Fixed base of a small six-axis arm. It carries the waist drive and houses its motor. Datum: waist axis, table at z = 0.

- Table: four M8 bolts on a 160 mm square; Ø8 pins, one round and one diamond, at (-95, -90) and (95, 90).
- Reducer: body Ø90, flange Ø115 seated at z = 237, twelve M4 on 102. Above it, a 110 × 130 × 8 seal with its top at 261.
- Two motor blocks under z = 227: M4 at radius 50.5, at 75, 135, 225 and 285°. Motor 60 square at x = -70, z 67 to 185, fitted from below.
- Room for overrun buffers: radii 67.5 to 83.5, ±83°, standing on z = 226.
- Dog, a Ø10 pin under the turning flange: radius 74.5, tip at z = 254. It swings 172° each way from the rear, to a stop block between the buffers.
- Origin pin of the waist: Ø5 hole in the deck at radius 93.5, 236°.
- Rear panel, 3 mm thick: outer face x = -122, upper nose x = -176.
- Lifting brackets: M8 at radius 100, every 45° but at 0 and 225°.
- Momentary loads: 600 N m tilting, 320 N m about the axis.
- Indoors; 1,000 a year.

The base is a hollow box with precise seats at both ends. A solid block of this size would weigh about 46 kg, so I cast it in A356 in a gravity die. One sand core forms the inside, and the seats are milled. Walls are mostly 7 to 8 mm.

The floor has a 191 × 120 mm opening, through which the motor goes in.

600 N m over the 160 mm bolt spacing puts about 1.9 kN on each of two bolts. They clamp 14.5 mm of foot. The rear bolts fall inside the 176 mm wide body, so hollows in its flanks give them room. The upper rim stands over the bolts, so their washer seats are cut from the side.

Two reamed Ø8 holes, 10 deep, fix the position, because the Ø9 bolt holes would let the base shift.

The reducer's bore, its seal bore and the buffer pocket are machined from above in the waist ring.

The part in CadQuery (millimetres):

```python
"""Base."""

import math
import cadquery as cq

WAIST_SEAM = 261


class WAIST_STOP:  # inside the waist ring
    r, groove, pocket, floor = 74.5, (13, 8), (67.5, 83.5), 226


POCKET_ARC = 83
ORIGIN_DOT = 2.5
DRAFT = math.tan(math.radians(1))
STOCK, CORE_R, BLEND = 2, 2.5, 2.5  # on cast faces that are machined, in the corners of a core, and where two cast bodies meet
LEAD_IN = 0.5
PITCH = {4: 0.7, 8: 1.25}
CLEARANCE = {4: 4.5, 8: 9}


class UNIT_25:
    od, pcd, m, body, out_z, seal = 115, 102, 4, 90, 21, (110, 130)


UNIT_SCREWS = 12
SEAT_WALL = 10
SEAL_W = 8
MOUTH = 3


class SPACER:
    outer, screw = 10, 5.5


class DRIVE_25:
    unit, spacers, spread = UNIT_25, (75, -75), 30


BASE_HALF, BASE_WALL, BASE_FRONT, DECK_Z, RING_R = 88, 8, 21, 245, 88
RIM_R, RIM_Z, RIM_START = 112, 228, -87
PANEL_X = -122
NOSE_X = -176
NOSE_Z = 222
NOSE_ANGLE = 55
PANEL_T = 3
NICHE_Z, NICHE_X, NICHE_HALF = 128, (-104, -68, -8), 70
FOOT_H, FOOT_HALF, FOOT_FRONT, FOOT_HOLES = 16, 100, 113, 160
FOOT_DOWELS, FOOT_DOWEL = [(-95, -90), (95, 90)], (8, 10)


class FOOT_SEAT:
    z, width, corner = 14.5, 17, 5.5


HATCH = (-111, 80, 60)
BOTTOM_RECESS = 5
DECK_HOLE_R, DECK_HOLE_ANGLES, DECK_SEAT, WAIST_DOT_ANGLE = 100, (45, 90, 135, 180, 270, 315), (14, 1.5), 160
PANEL_SCREWS_TOP, PANEL_SCREWS = [(-82, 237), (82, 237)], [(-81, 170), (81, 170), (-81, 32), (81, 32)]


class SKIRT_LUG:
    angle, r = 236, 98


def polar(r, angle, x=0, y=0):
    return x + r * math.cos(math.radians(angle)), y + r * math.sin(math.radians(angle))


def ring_of(pcd, count, start=0):
    return [polar(pcd / 2, start + 360 * k / count) for k in range(count)]


def corners(width, height, x=0, y=0):
    return [(x + i * width / 2, y + j * height / 2) for i, j in ((-1, -1), (1, -1), (1, 1), (-1, 1))]


def rounded(points, radius=3):
    """The outline of a polygon with rounded corners; a point's third number is its own radius."""
    circles = []
    for before, point, after in zip(points[-1:] + points[:-1], points, points[1:] + points[:1]):
        here = cq.Vector(*point[:2])
        u, v = (cq.Vector(*before[:2]) - here).normalized(), (cq.Vector(*after[:2]) - here).normalized()
        r = point[2] if len(point) > 2 else radius
        centre = here + (u + v) * (r / u.cross(v).Length)
        circles.append((centre.x, centre.y, math.copysign(r, v.cross(u).z)))
    return circles


def oblong(x0, y0, x1, y1, radius=3):
    return rounded([(x0, y0), (x1, y0), (x1, y1), (x0, y1)], radius)


def sector(inner, outer, start, end, radius):
    """The outline of a piece of a ring."""
    low, high = (math.degrees(math.asin(radius / r)) for r in (inner + radius, outer - radius))
    return [(*polar(inner + radius + 0.05, start + low), radius), (*polar(outer - radius + 0.05, start + high), radius), (0, 0, outer),
            (*polar(outer - radius + 0.05, end - high), radius), (*polar(inner + radius + 0.05, end - low), radius), (0, 0, -inner)]


def grown(outline, by):
    return [(x, y, r + by) for x, y, r in outline]


def arcs(outline):
    """Start, middle and end of the arc on each circle of an outline."""
    normals = [math.degrees(math.atan2(b[1] - a[1], b[0] - a[0]) - math.acos((a[2] - b[2]) / math.dist(a[:2], b[:2])))
               for a, b in zip(outline, outline[1:] + outline[:1])]
    found = []
    for (x, y, r), start, end in zip(outline, normals[-1:] + normals[:-1], normals):
        sweep = (end - start) % 360 if r > 0 else -((start - end) % 360)
        found.append([polar(r, start + sweep * part, x, y) for part in (0, 0.5, 1)])
    return found


def offset(plane, distance):
    return cq.Plane(plane.origin + plane.zDir * distance, plane.xDir, plane.zDir)


def above(z):
    return cq.Plane((0, 0, z), (1, 0, 0), (0, 0, 1))


def below(z):
    """The plane at z that looks down; its coordinates are x and -y."""
    return cq.Plane((0, 0, z), (1, 0, 0), (0, 0, -1))


def ahead(x):
    """The plane at x that looks to -x; its coordinates are -y and z."""
    return cq.Plane((x, 0, 0), (0, -1, 0), (-1, 0, 0))


XY, XZ = cq.Plane.named("XY"), cq.Plane.named("XZ")


def wire(outline, plane):
    sketch = cq.Workplane(plane)
    if len(outline) == 1:
        x, y, r = outline[0]
        return sketch.moveTo(x, y).circle(r)
    bends = arcs(outline)
    sketch = sketch.moveTo(*bends[0][0])
    for bend, after in zip(bends, bends[1:] + bends[:1]):
        sketch = sketch.threePointArc(bend[1], bend[2]).lineTo(*after[0])
    return sketch.close()


def prism(outline, plane, low, high):
    return wire(outline, offset(plane, low)).extrude(high - low)


def lofted(plane, *sections):
    """A ruled solid through sections (height over the plane, outline)."""
    return cq.Workplane(obj=cq.Solid.makeLoft([wire(outline, offset(plane, height)).val() for height, outline in sections], True))


def softened(solid, radius=CORE_R):
    """A solid with the edges of its two ends rounded."""
    return solid.faces("<Z or >Z").edges().fillet(radius)


def drafted(outline, half):
    """An outline in x and z, drawn from the parting y = 0 to both sides; it has its size at y = +-half."""
    return lofted(XZ, (-half, outline), (0, grown(outline, half * DRAFT)), (half, outline))


def column(plan, low, high, half):
    """An upright plan whose top and bottom are drafted from the parting y = 0."""
    rise, side = half * DRAFT, half + 5
    section = [(0, low - rise), (side, low), (side, high), (0, high + rise), (-side, high), (-side, low)]
    return prism(plan, XY, low - 5, high + 5).intersect(cq.Workplane("YZ").polyline(section).close().extrude(400, both=True))


def spun(profile, plane=XY):
    """A profile of (radius, height) turned about the plane's normal."""
    upright = cq.Plane(plane.origin, plane.xDir, plane.yDir * -1)
    return cq.Workplane(upright).polyline(profile).close().revolve(360, (0, 0, 0), (0, 1, 0))


def holes(plane, points, profile):
    hole = spun(profile).val()
    return cq.Workplane(plane).pushPoints(points).eachpoint(lambda place: hole.moved(place), True)


def faced(plane, x0, y0, x1, y1, stock=STOCK + 3):
    return cq.Workplane(plane).moveTo(x0, y0).box(x1 - x0, y1 - y0, stock, centered=False)


def pocket(plane, outline, depth, over=0):
    return prism(outline, plane, -depth, over)


def bored(plane, d, depth, fit=True):
    """fit: with a lead-in."""
    r = d / 2
    mouth = [(r, -LEAD_IN), (r + LEAD_IN, 0), (r + LEAD_IN, 0.01), (0, 0.01)] if fit else [(r, 0), (0, 0)]
    return spun([(0, -depth), (r, -depth), *mouth], plane)


def back_faced(plane, d):
    """A round seat on the inside of a wall, reached through its bore."""
    return prism([(0, 0, d / 2)], plane, -STOCK - 1, 0)


def drill_point(d, angle=140):
    return d / 2 / math.tan(math.radians(angle / 2))


def drilled(plane, points, d, depth, over=0, point=140):
    return holes(plane, points, [(0, -depth - drill_point(d, point)), (d / 2, -depth), (d / 2, over), (0, over)])


def sunk(plane, points, d, over):
    """Flat seats on the plane, cut down from over above it."""
    return cq.Workplane(plane).pushPoints(points).circle(d / 2).extrude(over)


def countersunk(plane, points, m):
    r = (2.24 * m + 0.1) / 2
    return holes(plane, points, [(0, -r), (r, 0), (0, 0)])


def reamed(plane, points, d, depth):
    r, core = d / 2, d / 2 - 0.1
    return holes(plane, points, [(0, -depth - 1 - drill_point(2 * core)), (core, -depth - 1), (core, -depth), (r, -depth), (r, 0), (0, 0)])


def tapped(plane, points, m, depth, through=False):
    pitch = PITCH[m]
    r, core = m / 2, m / 2 - pitch / 2
    thread = depth + 2.2 * pitch * through
    deep = depth + (3.8 if through else 3) * pitch
    return holes(plane, points, [(0, -deep - drill_point(2 * core)), (core, -deep), (core, -thread), (r, -thread), (r, 0), (0, 0)])


J1_SEAT = cq.Plane((0, 0, WAIST_SEAM - UNIT_25.out_z - MOUTH), (-1, 0, 0), (0, 0, 1))


def spacer_points(drive):
    """The screws of a motor's two spacers."""
    return [polar(drive.unit.body / 2 + SPACER.screw, angle + side * drive.spread) for angle in drive.spacers for side in (1, -1)]


def seat_core(unit, seat):
    """The cored bore and recess of a reducer's seat."""
    body, recess = unit.body / 2 - STOCK, unit.od / 2
    return spun([(0, -SEAT_WALL - 6), (body, -SEAT_WALL - 6), (body, STOCK), (recess, STOCK), (recess, unit.out_z + 8), (0, unit.out_z + 8)], seat)


def seat_cuts(drive, seat):
    unit, mouth = drive.unit, drive.unit.out_z + MOUTH
    return [bored(offset(seat, mouth), unit.seal[1], SEAL_W),  # seal bore
            bored(offset(seat, mouth - SEAL_W), unit.od + 3, mouth - SEAL_W, fit=False),  # reducer seat
            bored(seat, unit.body, SEAT_WALL + STOCK + 1),  # reducer bore H7
            back_faced(offset(seat, -SEAT_WALL), unit.body + 2 * SPACER.outer + 2),  # spacer seat
            tapped(seat, ring_of(unit.pcd, UNIT_SCREWS), unit.m, SEAT_WALL, through=True),  # reducer screws
            drilled(seat, spacer_points(drive), CLEARANCE[4], SEAT_WALL + 0.5),  # spacer screws
            countersunk(seat, spacer_points(drive), 4)]


NOSE_FOOT = NOSE_Z - (PANEL_X - NOSE_X) / math.tan(math.radians(NOSE_ANGLE))
SLOPE = cq.Plane(((NOSE_X + PANEL_X) / 2, 0, (NOSE_Z + NOSE_FOOT) / 2), (0, -1, 0),
                 (-math.cos(math.radians(NOSE_ANGLE)), 0, -math.sin(math.radians(NOSE_ANGLE))))
WAIST_PIN = [polar(SKIRT_LUG.r - 4.5, SKIRT_LUG.angle)]
ORIGIN_MARK = cq.Plane((*polar(RING_R, WAIST_DOT_ANGLE), WAIST_SEAM - 3.5), (0, 0, 1), (*polar(1, WAIST_DOT_ANGLE), 0))
DECK_HOLES, DECK_SEAT_Z = [polar(DECK_HOLE_R, angle) for angle in DECK_HOLE_ANGLES], DECK_Z - DECK_SEAT[1]
WAIST_POCKET = sector(*WAIST_STOP.pocket, -POCKET_ARC, POCKET_ARC, 6.5)
WAIST_BUFFER_SCREWS = [polar(sum(WAIST_STOP.pocket) / 2, side * (POCKET_ARC - 4)) for side in (1, -1)]
FOOT_BOLTS = corners(FOOT_HOLES, FOOT_HOLES)
BOTTOM_OPENING = oblong(HATCH[0], -HATCH[2], HATCH[1], HATCH[2], 35)
BOTTOM_SCREWS = [(x, y * (HATCH[2] + 5)) for x in (-60, 35) for y in (-1, 1)]


def base_plan(inset=0):
    return [(NOSE_X - 20, inset + 5 - BASE_HALF, 5), (BASE_FRONT, 0, BASE_HALF - inset), (NOSE_X - 20, BASE_HALF - inset - 5, 5)]


def niche(side, wall=0):
    """The hollow in the base's flank that leaves room for a rear foot bolt."""
    back, bend, run_out = NICHE_X
    sections = []
    for y, front in ((NICHE_HALF - wall, bend), (BASE_HALF + 2 - wall, run_out + 6), (FOOT_HALF + 5, run_out + 7)):
        flare = (y - NICHE_HALF) * 2 * DRAFT
        sections.append((side * y, oblong(back - flare - wall, FOOT_H - 6 - 30 * bool(wall), front, NICHE_Z + flare + wall, 4)))
    return lofted(XZ, *sections)


def at_niche_mouth(edge):
    c = edge.Center()
    return abs(abs(c.y) - BASE_HALF) < 0.01 and NICHE_X[0] - 5 < c.x < 5 and 5 < c.z < NICHE_Z + 5


def at_ring_foot(edge):
    p = edge.positionAt(0.5)
    return abs(math.hypot(p.x, p.y) - RING_R) < 0.01 and abs(p.z - DECK_Z) < 2


def base_outside():
    deck, back, nose = DECK_Z - 1, PANEL_X + PANEL_T - STOCK, NOSE_X + PANEL_T - 1.5
    side = rounded([(back, -STOCK), (RIM_R + 10, -STOCK), (RIM_R + 10, deck), (nose, deck, 0.5), (nose, NOSE_Z), (back, NOSE_FOOT, 4)])
    x, y = DECK_HOLES[0]
    return (
        prism(base_plan(), XY, -10, DECK_Z + 10)
        .union(column([(RIM_START + 3, 4 - BASE_HALF, 5), (0, 0, RIM_R), (RIM_START + 3, BASE_HALF - 4, 5)], RIM_Z, DECK_Z + 5, RIM_R))
        .intersect(drafted(side, RIM_R + 1))
        .cut(niche(1))
        .cut(niche(-1))
        .edges().filter(at_niche_mouth).fillet(BLEND)
        .union(drafted(oblong(NICHE_X[0] - 3, -STOCK, FOOT_FRONT, FOOT_H, 2), FOOT_HALF))  # foot
        .union(column([(0, 0, RING_R)], DECK_Z - 8, WAIST_SEAM + STOCK, RING_R))
        .union(column([(x, -y, 9), (x + 2, 0, 9), (x, y, 9), (x - 20, 0, 9)], RIM_Z - 15, RIM_Z + 4, y + 9))  # bosses under the front holes of the deck
        .edges().filter(at_ring_foot).fillet(BLEND)
    )


def base_room():
    roof, seat_back = DECK_Z - BASE_WALL, J1_SEAT.origin.z - SEAT_WALL - STOCK
    inside = BASE_HALF - BASE_WALL
    rear_holes = [point for point in DECK_HOLES if point[0] < -1]
    under_stop = sector(WAIST_STOP.pocket[0] - 6, WAIST_STOP.pocket[1] + 5, -POCKET_ARC - 9, POCKET_ARC + 9, 5)  # floor and ends of the stop's pocket
    return (
        softened(prism(base_plan(BASE_WALL + 4), XY, FOOT_H + 10, roof))
        .union(softened(prism([(PANEL_X + 18, 6 - inside, 6), (BASE_FRONT, 0, inside), (PANEL_X + 18, inside - 6, 6)], XY, FOOT_H, roof)))
        .cut(niche(1, BASE_WALL - 1))
        .cut(niche(-1, BASE_WALL - 1))
        .union(softened(prism([(0, 0, inside - 3)], XY, roof - 6, WAIST_SEAM - WAIST_STOP.groove[1] - BASE_WALL)))
        .cut(prism([(0, 0, UNIT_25.seal[1] / 2 + 4)], XY, seat_back, WAIST_SEAM))
        .cut(cq.Workplane(above(roof - 16)).pushPoints(rear_holes).circle(10).extrude(DECK_Z + 2 - (roof - 16)))  # bosses under the rear holes of the deck
        .cut(prism(under_stop, XY, WAIST_STOP.floor - BASE_WALL, WAIST_SEAM))
        .union(prism(grown(WAIST_POCKET, -STOCK), XY, WAIST_STOP.floor + STOCK, WAIST_SEAM + 8))
        .union(seat_core(UNIT_25, J1_SEAT))
        .union(prism(BOTTOM_OPENING, XY, -10, FOOT_H + 11))
    )


def bolt_seat(x, y):
    """A foot bolt's seat, cut from the side with the cutter's flank, since the rim stands over it."""
    seat, inner = FOOT_SEAT, abs(y) - FOOT_SEAT.width / 2
    half = seat.width / 2 + seat.corner
    outline = oblong(x - half, seat.z, x + half, seat.z + 2 * seat.corner + 0.5, seat.corner)
    low, high = (inner, FOOT_HALF + 1) if y < 0 else (-FOOT_HALF - 1, -inner)
    return prism(outline, XZ, low, high)


def base_cuts():
    frame, stop, (groove, deep) = BASE_HALF + 14, WAIST_STOP, WAIST_STOP.groove
    in_rim = [point for point in DECK_HOLES if abs(point[0]) < 1]
    return [
        # Foot
        faced(below(0), PANEL_X - 4, -frame, FOOT_FRONT + 4, frame),
        # Bottom plate recess and screws
        pocket(below(0), oblong(HATCH[0] - 4, -HATCH[2] - 11, HATCH[1] + 6, HATCH[2] + 11, 30), BOTTOM_RECESS),
        tapped(below(BOTTOM_RECESS), BOTTOM_SCREWS, 4, 7),
        # Foot bolts M8
        drilled(below(0), FOOT_BOLTS, CLEARANCE[8], FOOT_H + 2),
        # Locating holes
        reamed(below(0), [(x, -y) for x, y in FOOT_DOWELS], *FOOT_DOWEL),
        # Waist ring
        faced(above(WAIST_SEAM), -RING_R - 2, -RING_R - 2, RING_R + 2, RING_R + 2),
        *seat_cuts(DRIVE_25, J1_SEAT),
        # Pocket of the stop
        pocket(above(WAIST_SEAM), WAIST_POCKET, WAIST_SEAM - stop.floor),
        # Groove for the dog
        pocket(above(WAIST_SEAM), sector(stop.r - groove / 2, stop.r + groove / 2, POCKET_ARC - 12, 372 - POCKET_ARC, 4.5), deep),
        # Buffer screws
        tapped(above(stop.floor), WAIST_BUFFER_SCREWS, 4, BASE_WALL, through=True),
        # Cap seats
        sunk(above(DECK_SEAT_Z), DECK_HOLES, DECK_SEAT[0], 4),
        # Lifting bracket screws
        tapped(above(DECK_SEAT_Z), [point for point in DECK_HOLES if point not in in_rim], 8, 14),
        tapped(above(DECK_SEAT_Z), in_rim, 8, DECK_SEAT_Z - RIM_Z, through=True),
        # Origin pin hole
        drilled(above(DECK_Z - 1), WAIST_PIN, 5, 8, over=2),
        # Nose
        faced(ahead(NOSE_X + PANEL_T), -frame, NOSE_Z - 8, frame, DECK_Z + 4),
        # Panel face and screws
        pocket(ahead(PANEL_X + PANEL_T), oblong(-frame - 12, -14, frame + 12, NOSE_FOOT + 2, 11), 0, over=6),
        tapped(ahead(NOSE_X + PANEL_T), PANEL_SCREWS_TOP, 4, 9),
        tapped(ahead(PANEL_X + PANEL_T), PANEL_SCREWS, 4, 8),
        # Slope
        pocket(offset(SLOPE, -PANEL_T - 0.5), oblong(-frame - 2, -34, frame + 2, 48, 11), 0, over=6),
        # Foot bolt seats
        *[bolt_seat(*point) for point in FOOT_BOLTS],
        # Origin mark
        drilled(ORIGIN_MARK, [(0, 0)], ORIGIN_DOT, 1, over=1, point=118),
    ]


base = base_outside().cut(base_room())
for cut in base_cuts():
    base = base.cut(cut)

result = base
```
